Two M8 bolts hold a steel tube to the back of a plastic lamp housing. Each needs something round it, so that the bolt's force crushes neither tube nor plastic.

Datum: the housing's rear face, where a 2 mm sheet of 5052-H32 lies against it under the nut. Going forward there are 26 mm of plastic, then the 56 mm tube, whose far side is at 82 mm; the bolt's washer bears there. The holes in plastic and tube are 12.3 mm, the one in the sheet 9 mm. Tube and plastic should be nipped by about 0.2 mm. At the rear face the plastic has a 90° countersink, 17.4 mm wide, for a 12 x 2 mm O-ring, which is slipped over your part from behind and must not be cut.

Nuts are set to 5 Nm, at most 3.1 kN. The lower one also carries the lamp head, about 150 N, across the tube. Damp, outdoors. Quantity: 3,000 a year.

This is a plain compression sleeve with one special end.

It is sawn from 6061-T6 tube, 12 mm outside and 9 mm bore, which slides into the 12.3 mm holes and passes the M8 bolt. The wall section is 49 mm², so 3.1 kN gives 63 MPa, far below yield.

Its length is 81.8 mm against 82 mm of stack. The bolt first nips tube and plastic by 0.2 mm, then bears on the sleeve.

The rear end is turned for the O-ring. A lead-in, 1 mm long at 20°, brings the nose down to 11.3 mm, smaller than the ring's 12 mm bore. Both its edges are rounded to 0.2 mm, so the ring rides up without meeting a sharp corner.

The price is a smaller end face, about 31 mm². At 3.1 kN it presses the sheet with 100 MPa, under the 160 MPa at which 5052-H32 yields. The 5 Nm must therefore be kept.

The model, in CadQuery:

```python
"""Bolt sleeve."""

from math import radians, tan
import cadquery as cq

POST_Y = 405
TUBE_D = 56
FLANGE_Y = 269
DEPTH = 190
STACK_Z = FLANGE_Y - POST_Y
BOLT_HOLE = 9
SLEEVE_D = 12
SLEEVE_L = DEPTH + STACK_Z + TUBE_D / 2 - 0.2  # limits what the bolts squeeze out of tube and plastic
LEAD_IN_L, LEAD_IN_ANGLE, LEAD_IN_R = 1, 20, 0.2  # the O-ring goes on over the sleeve's rear end, ISO 3601-2
SLEEVE_NOSE_D = SLEEVE_D - 2 * LEAD_IN_L * tan(radians(LEAD_IN_ANGLE))

lead_in = [(SLEEVE_NOSE_D / 2, 0), (SLEEVE_D / 2, LEAD_IN_L)]
sleeve = (
    cq.Workplane("XZ")
    .polyline([(BOLT_HOLE / 2, 0), *lead_in, (SLEEVE_D / 2, SLEEVE_L), (BOLT_HOLE / 2, SLEEVE_L)])
    .close()
    .revolve(360, (0, 0), (0, 1))
    .faces("%CONE")
    .edges("%CIRCLE")
    .fillet(LEAD_IN_R)
)

result = sleeve
```
